The frame of a turret's tilting head joins two barrels, two launchers and two bead pods to the tilt hub. Coordinates are x, y, z from the tilt axis, −y forward.

1. Hub: flat top at z 33, M3 threads at (±18.5, ±14).
2. Barrels: at x ±36, z 14.5, on a front face at y −80; 17 spigot, four M3 on a 25 circle, from 45°. Below each, at z −21, a motor 25 across passes that face, and its mount takes an M3 at x ±55.
3. Pods: against outer faces at x ±62, M3 at y −65 and −5, z −17 and 21.
4. Launchers: inside, outer faces at x ±48, M3 at (y, z) (−16, −0.5), (25, −16.5), (63, −1.5); they need air.
5. Bead hoses, 11 across, cross the sides at y −53, z 14.5. Their tees take 3 mm screws 10 above and below.
6. Electronics fill the tail to y 96. At 40° up it may hang no more than 52 below the axis.
7. Loads: 100 N down on a muzzle at y −196.5; 100 N up on a pod.
8. 200 a year.
9. Also on the top, at (x, y): sight (0, −69.5) and (0, −58.5), camera (±18.5, 38) with its lead at (0, 34), switch board (±36, 57) and rear cover (±30, 86), all on 3 mm screws, and a 6.35 aerial socket (44, 86).

Four faces are needed: a top for the hub, a front for the barrels and two sides for pods and launchers. All fold from one laser-cut 5052 blank, with no welds.

The muzzle load sets the thickness. It acts 123.5 mm ahead of the front fold's far end, so 12.4 N·m bends a strip 104 mm wide. In 3 mm sheet that is 79 MPa, or about 160 if only the half near the loaded barrel works, against a yield near 190. In 2 mm the second figure is about 360.

The sides also stiffen the top as a channel. Their lower rear corners are cut from (y 52, z −24) to (y 96, z 13), which keeps the tail within 52 mm of the axis at 40° up.

The screw holes for the barrels, tees and sight lie near the bends and are drilled after folding. Clinched nuts and standoffs take the pods, launchers and camera. Twelve slots in the top and a window in each side let the launchers breathe.

The part in CadQuery (millimetres):

```python
"""Cradle. Top, bulkhead and two side walls from one plate, thick enough for a hand that leans on a muzzle or lifts by a pod"""

import cadquery as cq
from math import cos, radians, sin

TILT_HIGH = 40
RIGHT, LEFT = 1, -1
SIDES = (RIGHT, LEFT)
THICK = 3
THICK_BEND = 4  # inside radius
CLEAR_M3 = 3.4
CLINCH_HOLE = 4.2
JIG_HOLE = 3.5
TIE_T = 1
TIE_SPAN = 14
TRUNNION_SCREWS = [(s * 18.5, y) for s in SIDES for y in (-14, 14)]
CRADLE_HALF, CRADLE_TOP, CRADLE_LOW, CRADLE_Y0, CRADLE_Y1 = 62, 36, -24, -80, 96
CRADLE_UNDER, CRADLE_INSIDE = CRADLE_TOP - THICK, CRADLE_HALF - THICK
TAIL_DROP = 52  # aimed right up, the tail hangs no lower under the tilt axis, which leaves 25 for a finger over the guard on the turret's base
CRADLE_VENT_Y, CRADLE_VENT_GRID, CRADLE_WINDOW_AT = 26, (74, 8, 2, 6), (27, 10)
TOP_TIE_Y, SIDE_TIE_Y, SIDE_TIE_Z = 57, 48, 10
CARRIER_Y = 67
COVER_SCREWS, CARRIER_SCREWS = ([(s * x, y - 10) for s in SIDES] for x, y in ((30, CRADLE_Y1), (36, CARRIER_Y)))
AERIAL_AT = (44, 86)
BORE_X, BORE_Z, MOTOR_DROP = 36, 14.5, 35.5
BEARING_BORE = 17
SPINDLE_SCREW_R = 12.5
EAR_X = 19
GEARMOTOR_D = 25
FEED_Y = -48
HOSE_Y = -53
HOSE_D = 11
TEE_SCREW_Z = 10
TEE_SET_AT = 15.5
LAUNCHER_Y = -38
LAUNCHER_BOSSES = [(22, -15), (63, -31), (101, -16)]  # from its nose and bore
WALL_SCREWS = [(y, z) for y in (-65, -5) for z in (-17, 21)]
SIGHT_SCREWS = [(0, -69.5), (0, -58.5)]
SENDER_LEAD_Y = 34
MOUNT_SCREWS = [(s * 18.5, 38) for s in SIDES]
LEAD_HOLE = 11
SMA_D = 6.35  # SMA, 1/4-36


def circle_of(radius, count, start=0):
    return [(radius * cos(radians(start + 360 * k / count)), radius * sin(radians(start + 360 * k / count))) for k in range(count)]


def bend(plane, length):
    """A quarter bend of the sheet about the plane's origin, from its y round to its x, extruded along the fold."""
    inner, outer, k = THICK_BEND, THICK_BEND + THICK, cos(radians(45))
    return (
        cq.Workplane(plane)
        .moveTo(0, outer)
        .threePointArc((outer * k, outer * k), (outer, 0))
        .lineTo(inner, 0)
        .threePointArc((inner * k, inner * k), (0, inner))
        .close()
        .extrude(length)
    )


MOTOR_Z = BORE_Z - MOTOR_DROP
SPINDLE_SCREWS = circle_of(SPINDLE_SCREW_R, 4, 45)
LAUNCHER_SCREWS = [(LAUNCHER_Y + y, BORE_Z + z) for y, z in LAUNCHER_BOSSES]
TEE_SCREWS = [(HOSE_Y, BORE_Z + s * TEE_SCREW_Z) for s in (-1, 1)]
TIE_PITCH = TIE_SPAN + TIE_T
TAIL_Y = (TAIL_DROP + CRADLE_LOW * cos(radians(TILT_HIGH))) / sin(radians(TILT_HIGH))
TAIL_Z = (CRADLE_Y1 * sin(radians(TILT_HIGH)) - TAIL_DROP) / cos(radians(TILT_HIGH))

half, y0, z1 = CRADLE_INSIDE - THICK_BEND, CRADLE_Y0 + THICK + THICK_BEND, CRADLE_UNDER - THICK_BEND
leg, waist = BORE_X + GEARMOTOR_D / 2 + 1, MOTOR_Z + GEARMOTOR_D / 2 + 1

top = (
    cq.Workplane("XY", origin=(0, 0, CRADLE_UNDER))
    .polyline([(-half, y0), (half, y0), (half, CRADLE_Y1), (-half, CRADLE_Y1)])
    .close()
    .pushPoints(TRUNNION_SCREWS + COVER_SCREWS + CARRIER_SCREWS + [(s * TIE_PITCH / 2, TOP_TIE_Y) for s in SIDES])
    .circle(CLEAR_M3 / 2)
    .pushPoints(SIGHT_SCREWS)
    .circle(JIG_HOLE / 2)
    .pushPoints([(s * BORE_X, FEED_Y - TEE_SET_AT) for s in SIDES])  # the key reaches the barrels' set screws here
    .circle(CLEAR_M3 / 2)
    .pushPoints(MOUNT_SCREWS)
    .circle(CLINCH_HOLE / 2)
    .pushPoints([(0, SENDER_LEAD_Y)])
    .circle(LEAD_HOLE / 2)
    .pushPoints([AERIAL_AT])
    .circle((SMA_D + 0.15) / 2)
    .center(0, CRADLE_VENT_Y)
    .rarray(*CRADLE_VENT_GRID)
    .slot2D(20, 4)  # vents over the launchers
    .extrude(THICK)
)

edge = [(half - THICK, z1), (CRADLE_INSIDE, z1 - 5), (CRADLE_INSIDE, MOTOR_Z - 5), (leg, MOTOR_Z - 5), (leg, waist)]
bulkhead = (
    cq.Workplane("XZ", origin=(0, CRADLE_Y0 + THICK, 0))
    .polyline(edge + [(-x, z) for x, z in edge[::-1]])
    .close()
    .pushPoints([(s * BORE_X, BORE_Z) for s in SIDES])
    .circle((BEARING_BORE + 0.2) / 2)
    .pushPoints([(s * BORE_X + x, BORE_Z + z) for s in SIDES for x, z in SPINDLE_SCREWS])
    .circle(JIG_HOLE / 2)
    .pushPoints([(s * (BORE_X + EAR_X), MOTOR_Z) for s in SIDES])
    .circle(CLEAR_M3 / 2)
    .extrude(THICK)
)
bulkhead_bend = bend(cq.Plane(origin=(half - THICK, y0, z1), xDir=(0, -1, 0), normal=(-1, 0, 0)), 2 * (half - THICK))

window = (
    cq.Workplane("YZ", origin=(CRADLE_INSIDE, *CRADLE_WINDOW_AT))
    .rect(26, 24)
    .extrude(THICK)
    .edges("|X")
    .fillet(4)
)
wall = (
    cq.Workplane("YZ", origin=(CRADLE_INSIDE, 0, 0))
    .polyline([(y0 + THICK, z1), (CRADLE_Y1, z1), (CRADLE_Y1, TAIL_Z), (TAIL_Y, CRADLE_LOW), (y0 + THICK, CRADLE_LOW)])
    .close()
    .pushPoints(TEE_SCREWS)
    .circle(JIG_HOLE / 2)
    .pushPoints([(SIDE_TIE_Y, SIDE_TIE_Z + a * TIE_PITCH / 2) for a in (-1, 1)])
    .circle(CLEAR_M3 / 2)
    .pushPoints(WALL_SCREWS + LAUNCHER_SCREWS)
    .circle(CLINCH_HOLE / 2)
    .pushPoints([(HOSE_Y, BORE_Z)])
    .circle((HOSE_D + 1) / 2)
    .extrude(THICK)
    .cut(window)
)
wall_bend = bend(cq.Plane(origin=(half, CRADLE_Y1, z1), xDir=(1, 0, 0), normal=(0, -1, 0)), CRADLE_Y1 - y0 - THICK)
side = wall.union(wall_bend)

result = top.union(bulkhead_bend).union(bulkhead).union(side).union(side.mirror("YZ"))
```
